At each corner of a straddle carrier, a box projects from the wheel post and holds lamps, a sensor box and a bolted-on buffer. Design one of its two side walls. Distances run outward from the post's axis, heights from the ground.

- Shelves, 9.5 mm thick, with undersides at 1,990, 2,380 and 2,910 mm, join this wall.
- A cross web at 150 mm takes its shear into the post.
- The buffer's side lies against the wall's outer face. Its M16 bolts are at 900 mm out, at heights of 2,120, 2,500 and 2,820 mm; its inside bend starts at 1,074 mm. The bolts pass through 18 mm holes in the buffer and screw into weld nuts on the wall's inner face.
- A lifting plate at 1,020 mm hangs from both walls. Two such boxes lift a 12 t side frame.
- Fitters must reach units mounted about 400 mm out, in both bays.

Outdoor use near the sea; 320 a year.

Half of 12 t hangs on each box and half of that on each wall: 29 kN. At 870 mm from the cross web it makes 26 kNm. A plate 950 mm deep and 9.5 mm thick has a section modulus of 1.43 million mm³, so the stress is 18 MPa.

That makes a flat, laser-cut S355 plate enough, with no flange to fold. It starts at 150 mm, on the cross web, and ends at 1,060 mm, 14 mm short of the buffer's bend. Top and bottom stand about 10 mm past the outer shelves, to leave room for fillet welds.

Two slots of 280 × 170 mm, centred 455 mm out, let a hand into the lower and the upper bay. They lie well inboard of the buffer's bolts. Those three holes are 18 mm, so the bolts pass freely into the weld nuts behind them. The nuts fix the bolts to the wall, and it is the play in the buffer's own holes, 1 mm each way, that lets it be lined up before its bolts are tightened.

CAD program (build123d, mm):

```python
"""End box side."""

import functools
import math
from build123d import *

T10 = 9.53
CLEAR = {6: 7, 10: 12, 12: 13, 16: 18, 20: 21, 24: 26}  # bolt holes
BUFFER_Y = 1100
BUFFER_TOP = 2930
END_LOW = 1990
BUFFER_BOLTS = [(900, z) for z in (2120, 2500, 2820)]
END_ROOT = 150
S355 = "structural steel S355"
WHITE = "#e4e5e8 paint"
CUT = Mode.SUBTRACT
PIECES = {}


def piece(entry, note=""):
    """Enters the piece in the parts list under its function's name."""

    def enter(make):
        make = functools.cache(make)
        make.title = " ".join(w.capitalize() if w[1:2].isdigit() else w for w in make.__name__[5:].capitalize().split("_")) + note
        PIECES[make.title] = entry if "bought" in entry else {"folder": make.__name__[5:], **entry}
        return make

    return enter


def made(finish, material=S355):
    return piece({"material": material, "finish": finish})


def sin(angle):
    return math.sin(math.radians(angle))


def cos(angle):
    return math.cos(math.radians(angle))


def outline(*corners, mode=Mode.ADD):
    """Sketch feature: a closed outline through corners (x, y) or (x, y, radius)."""
    points, runs = [Vector(c[0], c[1]) for c in corners], []
    for k, corner in enumerate(corners):
        here = points[k]
        back, on = (points[k - 1] - here).normalized(), (points[(k + 1) % len(points)] - here).normalized()
        radius, half = corner[2] if len(corner) > 2 else 0, back.get_angle(on) / 2
        reach = radius * cos(half) / sin(half)
        runs.append([here + back * reach, here + (back + on).normalized() * (radius / sin(half) - radius), here + on * reach] if radius else [here])
    edges = []
    for before, run in zip(runs[-1:] + runs, runs):
        if (run[0] - before[-1]).length > 1e-5:
            edges.append(Edge.make_line(before[-1], run[0]))
        if len(run) > 1:
            edges.append(Edge.make_three_point_arc(*run))
    add(Face(Wire(edges)), mode=mode)


def panel(xs, ys, radius=0, mode=Mode.ADD):
    """Sketch feature: a rectangle between two x and two y."""
    outline((xs[0], ys[0], radius), (xs[1], ys[0], radius), (xs[1], ys[1], radius), (xs[0], ys[1], radius), mode=mode)


def holes(d, *points):
    with Locations(*(points or [(0, 0)])):
        Circle(d / 2, mode=CUT)


def slots(length, width, *points, turn=0):
    with Locations(*points):
        SlotOverall(length, width, rotation=turn, mode=CUT)


@made(WHITE)
def make_end_box_side():
    with BuildPart() as side:
        with BuildSketch(Plane.YZ):
            panel((END_ROOT, BUFFER_Y - 40), (END_LOW - 10, BUFFER_TOP))
            slots(280, 170, (455, 2227), (455, 2716))
            holes(CLEAR[16], *BUFFER_BOLTS)
        extrude(amount=T10 / 2, both=True)
    return side.part


result = make_end_box_side()
```
